Design the ring that turns in a 32 mm lamp column and carries a lamp head on its arm. It is used at two levels. Origin: arm axis (x) crosses column axis (z); seams at z ±14.5.

- Below: a 27.4 mm socket, sealed by a 25 × 1.5 O-ring, with two stop ribs at ±90° to the arm, 12° wide, radius 8.5–14.5, starting 5.8 under the seam. Travel ±40°.
- Above: a 27.1 mm skirt enters 5.5 deep. In the top collar, a 20 mm washer sits at z −12.3 instead, under a spring; a 25 mm stop washer at −5.9 must limit lift to 0.6.
- Centre: a 12 mm hexagon tube.
- Arm: holds a brass spigot from x 15, 9.8 outside, 5 bore, grooved to 8 at x 16.5–18.5. The head's two 1.7 mm leads pass through its bore into the column. The head's 22 mm face bears at x 22 and tilts ±45°; it has recesses above and below, 135° wide, 2.9 deep, to radius 9.3.

Load 50 N at x 151. Outdoors; 200,000 a year.

Two joints meet here, so stops, seal and spigot go into one polycarbonate moulding. The spigot is held by a side core and moulded in; plastic fills its groove and locks it against pulling out.

The arm is 22 mm round at the head and widens sideways to about 30 mm at the column, where bending is greatest: 50 N × 151 mm = 7.6 N·m. Round the spigot it is cored 5.5 mm deep, to avoid a thick lump that would sink.

On the arm's face stand two dogs, 45° wide and 2.6 high. In recesses of 135° they allow 45° each way. Below the skirt hang two more, 87° wide and 8 long, which meet the ribs after at most 90 − 6 − 43.5 = 40.5°.

The skirt's groove squeezes the O-ring about 20%. Inside, twelve ribs end 0.6 mm under the stop washer and catch the collar when a hand lifts it.

CAD program (FreeCAD, mm):

```python
"""Collar. About the point where the arm's axis meets the column's."""

import FreeCAD as App
import Part
from FreeCAD import Vector
from math import cos, radians, tan

WALL, DRAFT = 2.2, 1.5
GLAND = 1.2
GROOVE = 2
COLUMN_R = 16
SEAM = 0.4
NECK_TOP = 85
SHORT = 19.5
COLLAR = 29
LONG = 32.5
LOWER_Z = NECK_TOP + SHORT
LONG_Z = LOWER_Z + COLLAR
UPPER_Z = LONG_Z + LONG
SOCKET_R, SKIRT_R, SKIRT_IN, SKIRT, RING_DROP = 13.7, 13.55, 10.8, 5.5, 3  # each segment's skirt runs in the one below
CONE = 5  # seats and groove flanks draw out of split cavities
PAN, PAN_RIB, PAN_DOG = 40, 12, 8  # travel each way, stop rib and dog
KEY_WASHER_D = 20
KEY_WASHER_T = 2
WAVE = 4.4
LIFT = 0.6
STACK_TOP = UPPER_Z + WALL + KEY_WASHER_T
STOP_Z = STACK_TOP + WAVE
TUBE_AF = 12
ARM_R, ARM, ARM_ROOT, ARM_FLARE = 11, 22, 4, 15.2  # the arm widens into the collar
ARM_IN, ARM_HUB, ARM_FLOOR = 9.3, 7.3, 16.5  # the arm is cored round its spigot
TILT = 45
DOG = 2.6
DOG_ANGLE = 90 - TILT
JOURNAL, TAIL_D, LEAD_BORE, WASHER_T, TILT_NUT = 10, 8, 5, 1.6, 3  # the tail has lamp thread M8 x 1
SPIGOT_D, SPIGOT_ROOT, ANCHOR, SEAL_AT, SEAT = JOURNAL - 0.2, 15, 16.5, 32, 38
DISCS = 1.05
NUT_AT = SEAT + 2 * WASHER_T + DISCS
SPIGOT_TIP = NUT_AT + TILT_NUT + 1.75

ORIGIN, Z_AXIS = Vector(0, 0, 0), Vector(0, 0, 1)


def lean(depth, angle):
    return depth * tan(radians(angle))


def spun(*section, arc=360):
    """A round body about z from its half section (radius, height); a part turn is centred on +x."""
    points = [Vector(radius, 0, height) for radius, height in section]
    body = Part.Face(Part.makePolygon(points + points[:1])).revolve(ORIGIN, Z_AXIS, arc)
    return body.rotated(ORIGIN, Z_AXIS, -arc / 2) if arc < 360 else body


def ring(inner, outer, low, high, arc=360):
    return spun((inner, low), (outer, low), (outer, high), (inner, high), arc=arc)


def along_arm(body, turn=0):
    """Turn a body about z, then lay its z axis along the arm."""
    return body.rotated(ORIGIN, Z_AXIS, turn).rotated(ORIGIN, Vector(1, 1, 1), 120)


def socket_mouth(top):
    """Half section of a socket's coned seat and lead-in, from the outside in."""
    return [(COLUMN_R - SEAM, top), (SOCKET_R + SEAM, top - lean(COLUMN_R - SOCKET_R - 2 * SEAM, CONE)), (SOCKET_R, top - 1)]


def segment(height):
    """One ring of the column: a socket above, a floor, and a skirt with an O-ring groove below."""
    root, low, high, flank = SOCKET_R - GLAND, -RING_DROP - GROOVE / 2, -RING_DROP + GROOVE / 2, lean(GLAND, CONE)
    return spun((0, 0), (SKIRT_IN - lean(SKIRT, 1), 0), (SKIRT_IN, -SKIRT), (SKIRT_R - SEAM, -SKIRT), (SKIRT_R, SEAM - SKIRT),
                (SKIRT_R, low - flank), (root, low), (root, high), (SKIRT_R, high + flank), (SKIRT_R, -lean(COLUMN_R - SEAM - SKIRT_R, CONE)),
                (COLUMN_R - SEAM, 0), (COLUMN_R, SEAM), (COLUMN_R, height - SEAM), *socket_mouth(height), (SOCKET_R - lean(height, 0.6), WALL), (0, WALL))


def make_tilt_spigot():
    """Along z from the column's axis; the knurled root with its anchor groove lies in the collar's arm."""
    r, tail, seal = SPIGOT_D / 2, TAIL_D / 2, JOURNAL / 2 - GLAND
    return spun((LEAD_BORE / 2, SPIGOT_ROOT), (r, SPIGOT_ROOT),
                (r, ANCHOR), (tail, ANCHOR), (tail, ANCHOR + GROOVE), (r, ANCHOR + GROOVE),
                (r, SEAL_AT - GROOVE / 2), (seal, SEAL_AT - GROOVE / 2), (seal, SEAL_AT + GROOVE / 2), (r, SEAL_AT + GROOVE / 2),
                (r, SEAT - 0.8), (r - 0.3, SEAT - 0.5), (tail, SEAT - 0.5), (tail, SPIGOT_TIP - 0.6),
                (tail - 0.6, SPIGOT_TIP), (LEAD_BORE / 2 + 0.3, SPIGOT_TIP), (LEAD_BORE / 2, SPIGOT_TIP - 0.3))


low = -COLLAR / 2
root, tip, taper = low - SKIRT, low - SKIRT - PAN_DOG, lean(PAN_DOG, DRAFT)
pan_dog = spun((SKIRT_IN, root), (SKIRT_IN + taper, tip), (SKIRT_R - SEAM - taper, tip), (SKIRT_R - SEAM, root), arc=179 - 2 * PAN - PAN_RIB)

flare = Part.Ellipse(Vector(0, 0, ARM_ROOT), ARM_FLARE, ARM_R)
end = Part.Circle(Vector(0, 0, ARM - SEAM), Z_AXIS, ARM_R)
arm = Part.makeLoft([Part.Wire(flare.toShape()), Part.Wire(end.toShape())], True)
arm = arm.fuse(spun((0, ARM - SEAM), (ARM_R, ARM - SEAM), (ARM_R - SEAM, ARM), (0, ARM)))
arm = along_arm(arm).cut(Part.makeCylinder(COLUMN_R - 1, COLLAR, Vector(0, 0, low)))
collar = arm.fuse(segment(COLLAR).translated(Vector(0, 0, low)))

# these ribs meet the stop washer
rib_top = low + STOP_Z - LIFT - UPPER_Z
rib_depth = STOP_Z - UPPER_Z - LIFT - 1
spread = 2 * lean(rib_depth, 0.6)
rib_x = KEY_WASHER_D / 2 + 2.4
rib_ends = []
for length, width, z in ((4 + spread, 1.4 + spread, rib_top - rib_depth), (4, 1.4, rib_top)):
    x, y = length / 2, width / 2
    corners = [(-x, -y), (x, -y), (x, y), (-x, y), (-x, -y)]
    rib_ends.append(Part.makePolygon([Vector(rib_x + dx, dy, z) for dx, dy in corners]))
rib = Part.makeLoft(rib_ends, True, True)
collar = collar.multiFuse([rib.rotated(ORIGIN, Z_AXIS, 15 + 30 * i) for i in range(12)])

core = spun((ARM_HUB, ARM), (ARM_HUB + 0.1, ARM_FLOOR), (ARM_IN - 0.1, ARM_FLOOR), (ARM_IN, ARM), arc=180 - DOG_ANGLE)
tilt_dog = ring(JOURNAL / 2 + 0.3, ARM_IN - 0.25, ARM, ARM + DOG, DOG_ANGLE)
for turn in (0, 180):
    collar = collar.cut(along_arm(core, turn))
    collar = collar.fuse(along_arm(tilt_dog, turn + 90))
    collar = collar.fuse(pan_dog.rotated(ORIGIN, Z_AXIS, turn))

collar = collar.cut(along_arm(make_tilt_spigot()))
collar = collar.cut(along_arm(Part.makeCylinder(LEAD_BORE / 2, ARM - 10, Vector(0, 0, 10))))
collar = collar.cut(Part.makeCylinder(TUBE_AF / 2 / cos(radians(30)) + 0.3, WALL, Vector(0, 0, low)))

result = collar.removeSplitter()
Part.show(result)
```
